This piece finishes the front of a small shelf inside a media cabinet. The shelf is oak-veneered MDF, 20 mm thick and 450 mm long, and hangs between two panels with 1.5 mm of play at each end. Discs and a games console are dragged over its front, and people lift it by that edge to change its height, so both the upper and the lower corner are handled. It must look like solid oak with the door open. One per cabinet, 2,000 a year.

A dragged console soon wears through veneer at a corner, so the front gets solid oak, 2 mm thick, glued on. It is as wide as the board is thick, 20 mm, and as long as the shelf, 450 mm; anything longer would use up the play at the ends.

Both long front edges are rounded to 1.5 mm, since fingers hold the shelf from below as well as above. The radius is less than the strip's thickness, so 0.5 mm of square oak remains in front of the veneer and sanding doesn't cut into it.

The ends stay square and plain, as they face the panels. With one section along its whole length, the piece is sawn from moulded strip and needs no machining of its own.

The model, in CadQuery:

```python
"""Short shelf edging."""

import cadquery as cq

WIDTH = 1410
BOARD = 15
INNER_W = WIDTH - 2 * BOARD
EDGING = 2                                        # each board is cut this much smaller at an edged side
ROUND = 1.5                                       # eased edges; the other arrises, broken in sanding, are drawn square
GAP = 3
DOOR_W = (INNER_W - 4 * GAP) / 3
DIVIDER_X = -(DOOR_W + GAP) / 2
SHORT_BAY = (INNER_W - BOARD) / 2 + DIVIDER_X
SHELF_T = 20
SHELF_PLAY = 1.5
length = SHORT_BAY - 2 * SHELF_PLAY
width = SHELF_T

edging = (
    cq.Workplane("XY")
    .box(length, EDGING, width, centered=(True, False, True))
    .edges("|X and <Y")
    .fillet(ROUND)
)

result = edging
```
